Small fitting wanted: it joins a soft air hose to a thin steel pipe on a soldering tool.

The pipe is stainless, 3 mm outside and 2 mm inside, and the joint to it is permanent. The hose is polyurethane, 3 mm outside and 2 mm inside, and gets replaced now and then, so it should push on by hand and stay on without a clip at 8 bar. The pipe slides through a clamp block, and the fitting is what keeps it from sliding right out at the front, so it must be thicker than the pipe. Keep it short and light, because it hangs on the pipe's free end. The order is 400 a year.

One end is a socket and the other a barb, all on one axis, so the fitting is turned complete from 303 stainless bar. That matches the pipe and takes silver solder.

The socket is 4 mm outside, 5 mm long overall, and bored 3.1 mm for half that length. The pipe goes in 2.5 mm with 0.05 mm all round for solder. The 4 mm body is also the stop, 0.5 mm proud of the pipe on each side.

The barb is 6 mm long. It starts at 2 mm, the hose's own bore, so the hose finds its way on, then widens to 2.6 mm over 2 mm and drops to a 2.3 mm root behind a sharp edge. At 8 bar the air pushes the hose off with 0.8 × π/4 × 2.6² = 4.25 N. A 1.5 mm bore leaves 0.4 mm of wall at the root.

The model, in build123d:

```python
"""Air ferrule. A socket for the pipe and a barb for the hose."""

from build123d import *

FERRULE_D = 4
FERRULE_BORE = 3.1
AIR_FERRULE_L = 5
BARB_L, BARB_CONE, BARB_D, BARB_ROOT, BARB_NOSE, BARB_BORE = 6, 2, 2.6, 2.3, 2, 1.5  # for 3 x 2 air hose


def half_section(points):
    """Half the section of a round piece, from (diameter, z) corners."""
    with BuildSketch(Plane.XZ) as section:
        Polygon(*[(d / 2, z) for d, z in points], align=None)
    return section.sketch


BARB_PROFILE = [(BARB_NOSE, -BARB_L), (BARB_D, BARB_CONE - BARB_L), (BARB_ROOT, BARB_CONE - BARB_L), (BARB_ROOT, 0)]

inside = [(FERRULE_BORE, AIR_FERRULE_L), (FERRULE_BORE, AIR_FERRULE_L / 2), (BARB_BORE, AIR_FERRULE_L / 2), (BARB_BORE, -BARB_L)]
with BuildPart() as ferrule:
    revolve(half_section([*BARB_PROFILE, (FERRULE_D, 0), (FERRULE_D, AIR_FERRULE_L), *inside]), Axis.Z)

result = ferrule.part
```
